- This is the top plate of a round two-wheeled teaching robot. It carries the controller and 250 g of student add-ons.
- Datum: plate centre, x to the rear, y to the right.
- It rests on four pillars at (±50, ±35), each taking a countersunk 2.9 mm tapping screw from above.
- Controller: M3 screws at (-20.5, 24.5), (-15.4, -27.5) and (12.6, -27.5).
- Six 1.7 mm leads come up from below, just behind a circuit board whose rear edge is at x 41.
- A micro servo needs a 12 x 23 opening, long side across, behind the leads.
- Two sensor mounts at the front rim: M3 screws 76.2 from the centre, 15.2 and 38.4 degrees either side of the front. Sensors may also be fixed anywhere from y 5 to 20 along x = -73.5.
- It should cover the wheels, whose corners reach 74.5 from the centre, and stay within a 180 mm circle.
- Indoors; 300 a year.

Add-ons need surface, so this is a full 160 mm disc. It covers the wheels with 5.5 mm to spare. Laser-cut 3 mm acrylic suits 300 a year without tooling. The load is light: 2.5 N in the middle of the 100 mm span gives 63 N mm.

The leads pass through a slot 9 x 16 centred at x 44.5, so they come up at the circuit board's rear edge. The servo opening is centred at x 67.5, which leaves 12.5 mm of plate between the two and more than 5 mm to the rim at its corners.

At the front, two slots 3.2 wide run from y 3 to 21.5 on either side. The inner screws of the sensor mounts pass through them, at y ±20, and further sensors can be fixed along the rest. The outer screws have 3.2 holes, as have pillars and controller. All openings are laser-cut, and only the four pillar holes need a second operation: a 90 degree countersink from above, 6.3 wide and 1.55 deep. In a plain 3.2 hole the screw's 5.5 mm head would stand about 1.5 mm proud and bear on the edge alone, which wedges the acrylic apart and can crack it. In the countersink the head lies flush and bears on a matching cone, with 1.45 mm of straight hole below. The cone still presses outward a little, so these screws are tightened by hand, only until the plate is held.

The model, in build123d:

```python
"""Upper deck."""

import math
from build123d import *

M3_CLEAR = 3.2
DECK_D = 160
DECK_T = 3
DECK_CORNER = 0.5
SLOT_FROM, SLOT_TO = 3, 21.5
WIRE_SLOT_AT, WIRE_SLOT = (44.5, 0), (9, 16)
SERVO_WINDOW_AT, SERVO_WINDOW = (67.5, 0), (12, 23)  # takes a 9 g micro servo
SPACER_X = 50
SPACER_Y = 35
SPACER_SINK_D = 6.3  # the head of a countersunk ST2.9 screw lies flush in it
SPACER_PLACES = [(x, y) for x in (-SPACER_X, SPACER_X) for y in (-SPACER_Y, SPACER_Y)]
BRACKET_ANGLE = 26.8
BRACKET_SCREW_R = 76.2
BRACKET_SCREW_ANGLE = 11.6
CASTER_X, CASTER_PCD = 66, 30
POST_X = CASTER_X + CASTER_PCD / 2 * math.cos(math.radians(60))
UNO_AT = (-23, 38.5)
UNO_HOLES = [(13.97, 2.54), (66.04, 7.62), (66.04, 35.56), (15.24, 50.8)]


def on_uno(x, y):
    return UNO_AT[0] + y, UNO_AT[1] - x


UNO_STUDS = [on_uno(*hole) for hole in UNO_HOLES[:3]]


def polar(radius, angle):
    return radius * math.cos(math.radians(angle)), radius * math.sin(math.radians(angle))


def from_front(radius, angle):
    """A pair of places, left and right of the front."""
    return [polar(radius, 180 + side * angle) for side in (1, -1)]


BRACKET_SCREWS = [place for k in (-1, 1) for place in from_front(BRACKET_SCREW_R, BRACKET_ANGLE + k * BRACKET_SCREW_ANGLE)]

with BuildPart() as deck:
    with BuildSketch():
        Circle(DECK_D / 2)
        with Locations((-POST_X, 0)), GridLocations(0, SLOT_FROM + SLOT_TO, 1, 2):
            RectangleRounded(M3_CLEAR, SLOT_TO - SLOT_FROM, DECK_CORNER, mode=Mode.SUBTRACT)
        with Locations(WIRE_SLOT_AT):
            RectangleRounded(*WIRE_SLOT, DECK_CORNER, mode=Mode.SUBTRACT)
        with Locations(SERVO_WINDOW_AT):
            RectangleRounded(*SERVO_WINDOW, DECK_CORNER, mode=Mode.SUBTRACT)
    extrude(amount=DECK_T)
    with Locations(*UNO_STUDS, *BRACKET_SCREWS[2:]):  # the inner bracket screws pass through the slots
        Hole(M3_CLEAR / 2)
    with Locations(*[(x, y, DECK_T) for x, y in SPACER_PLACES]):  # countersunk from above
        CounterSinkHole(M3_CLEAR / 2, SPACER_SINK_D / 2, counter_sink_angle=90)

result = deck.part
```
